- Turns a tap changer's shaft by hand, outdoors, and carries its spring-loaded locking pin and its stop pin.
- Datum: the hub's underside, 36 mm above the tank cover.
- Shaft: 21.92 mm, reaching 30 mm up, with a 6 mm cross hole at 10 mm, turned 45° from the locking pin.
- Locking pin, 38 mm out: 15.9 mm body up to 18 mm, then a 14.5 mm spring about 21.5 mm long, then an 8 mm stem to a 33 mm knob seated at 47 mm. It lifts 10 mm, where the wheel must stop its 10.5 mm collar, which stands inside the spring and ends at 30.65 mm. A 9 mm padlock passes through it, centred at 3 mm, and must keep it down.
- Stop pin, 19 mm out on the opposite side: 6 × 30 mm, projecting 6 mm.
- Turning takes 16.2 N·m, with at most 150 N a hand. Each of two hands may push 200 N against the lock or a stop.
- Room: 240 mm diameter, 114 mm above the datum. 300 a year.

A dished wheel with bosses suits a casting, and at 300 a year a metal die gives repeatable shape and a smooth rim. It is A356 with 2° of draft; the bores are machined afterwards.

The outside diameter is 200 mm and the rim 22 mm thick, on a 178 mm circle: 16.2 / 0.178 = 91 N a hand. The rim's centre is 60 mm up, which leaves 85 mm for the fingers above the cover. Four 15 mm spokes carry it. With one hand's 200 N on one spoke, 57 mm from the hub, the stress is 200 × 57 / 331 = 34 MPa.

The hub is 50 mm in diameter at the foot, with a 22 mm bore 32 deep. The lock's boss starts at 9 mm, just above the padlock, so a locked pin can rise only about 2 mm. Its 16 mm bore, 30 deep, guides the pin and houses the spring, and its conical end stops the collar after 10 mm; an 8.2 mm hole passes the stem. The stop pin sits in a 6 mm hole. Against a stop it takes 2 × 200 × 89 / 19 = 1874 N, about 3.5 mm below the hub; over 24 mm of hole that presses on the mouth with 1874 / (6 × 24) × (4 + 6 × 3.5 / 24) = 63 MPa, which A356 carries.

The part in build123d (millimetres):

```python
"""Handwheel."""

import math
from build123d import *

SHAFT_BORE = 22
PIN_D = 6
STOP_R = 19
STOP_D = 6
STOP_IN = 24
INDEX_R = 38
HUB_PIN_TURN = 45
WHEEL_D, RIM_D, RIM_Z, SPOKES, SPOKE_D, SPOKE_KNEE = 200, 22, 60, 4, 15, 41
RIM_R = (WHEEL_D - RIM_D) / 2
HUB_D, HUB_H, HUB_CROWN_D, HUB_NECK, HUB_PARTING, HUB_DEPTH, HUB_PIN_Z, DRAFT = 50, 47, 64, 18, 31, 32, 10, 2
BOSS_D, BOSS_Z, BOSS_BORE, BOSS_DEPTH, STEM_BORE = 28, 9, 16, 30, 8.2


def polar(radius, angle):
    return radius * math.cos(math.radians(angle)), radius * math.sin(math.radians(angle))


def point_of(d):
    """Length of a 118 degree drill's point."""
    return d / 2 / math.tan(math.radians(59))


def turned(outline):
    """A solid about Z from its half section, as (diameter, z)."""
    with BuildPart() as body:
        with BuildSketch(Plane.XZ):
            Polygon(*[(d / 2, z) for d, z in outline], align=None)
        revolve(axis=Axis.Z)
    return body.part


def drilled(d, depth, thread=None):
    """The room of a blind hole that runs down from z = 0; a thread stops short of the bottom."""
    mouth = [(d, 0)] if thread is None else [(thread, 0), (thread, 1.5 - depth), (d, 1.5 - depth)]
    return turned([(0, 0), *mouth, (d, -depth), (0, -depth - point_of(d))])


def across(z, angle=0):
    """The plane of a cross hole at height z."""
    return Plane((0, 0, z), z_dir=(*polar(1, angle), 0))


DISH = [(HUB_D / 4, HUB_PARTING), (SPOKE_KNEE, HUB_PARTING), (RIM_R - RIM_D / 2, RIM_Z), (RIM_R, RIM_Z)]  # a spoke's centre line


def wheel_casting(stock=0):
    """The wheel as it leaves the die, with stock under the hub."""
    draft = lambda d, length: d - 2 * length * math.tan(math.radians(DRAFT))
    with BuildPart() as spoke:
        with BuildLine(Plane.XZ) as path:
            FilletPolyline(*DISH, radius=SPOKE_D)
        with BuildSketch(Plane((HUB_D / 4, 0, HUB_PARTING), z_dir=(1, 0, 0))):
            Circle(SPOKE_D / 2)
        sweep(path=path.wire())
    with BuildPart() as boss:
        with BuildSketch(Plane.XY.offset(HUB_PARTING)) as outline:
            SlotCenterPoint((INDEX_R - BOSS_D / 4, 0), (INDEX_R, 0), BOSS_D)
        for z in (BOSS_Z, HUB_H):
            extrude(outline.sketch, z - HUB_PARTING, taper=DRAFT)
    with BuildPart() as wheel:
        add(turned([(0, -stock), (draft(HUB_D, stock), -stock), (draft(HUB_D, -HUB_NECK), HUB_NECK), (HUB_CROWN_D, HUB_PARTING),
                    (draft(HUB_CROWN_D, HUB_H - HUB_PARTING), HUB_H), (0, HUB_H)]))
        fillet(wheel.edges().filter_by(GeomType.CIRCLE).sort_by(Axis.Z)[1], 10)
        add(boss.part)
        fillet([edge for edge in wheel.edges(Select.NEW) if edge.center().Z < HUB_H - 1], 2)
        fillet(wheel.edges().group_by(Axis.Z)[-1], 3)
        with PolarLocations(0, SPOKES):
            add(spoke.part)
        fillet(wheel.edges(Select.NEW), 2)
        with Locations(Pos(Z=RIM_Z) * Rot(Z=180 / SPOKES)):
            Torus(RIM_R, RIM_D / 2)
        fillet(wheel.edges(Select.NEW), 3)
    return wheel.part


under = lambda x, z: Plane((x, 0, z), z_dir=(0, 0, -1))
with BuildPart() as wheel:
    add(wheel_casting())
    with Locations(under(0, 0)):
        add(drilled(SHAFT_BORE, HUB_DEPTH), mode=Mode.SUBTRACT)
    with Locations(under(-STOP_R, 0)):
        add(drilled(STOP_D, STOP_IN + 1), mode=Mode.SUBTRACT)
    with Locations(under(INDEX_R, BOSS_Z)):
        add(drilled(BOSS_BORE, BOSS_DEPTH), mode=Mode.SUBTRACT)
        Hole(STEM_BORE / 2, HUB_H)
    with Locations(across(HUB_PIN_Z, HUB_PIN_TURN)):
        Cylinder(PIN_D / 2, HUB_CROWN_D, mode=Mode.SUBTRACT)

result = wheel.part
```
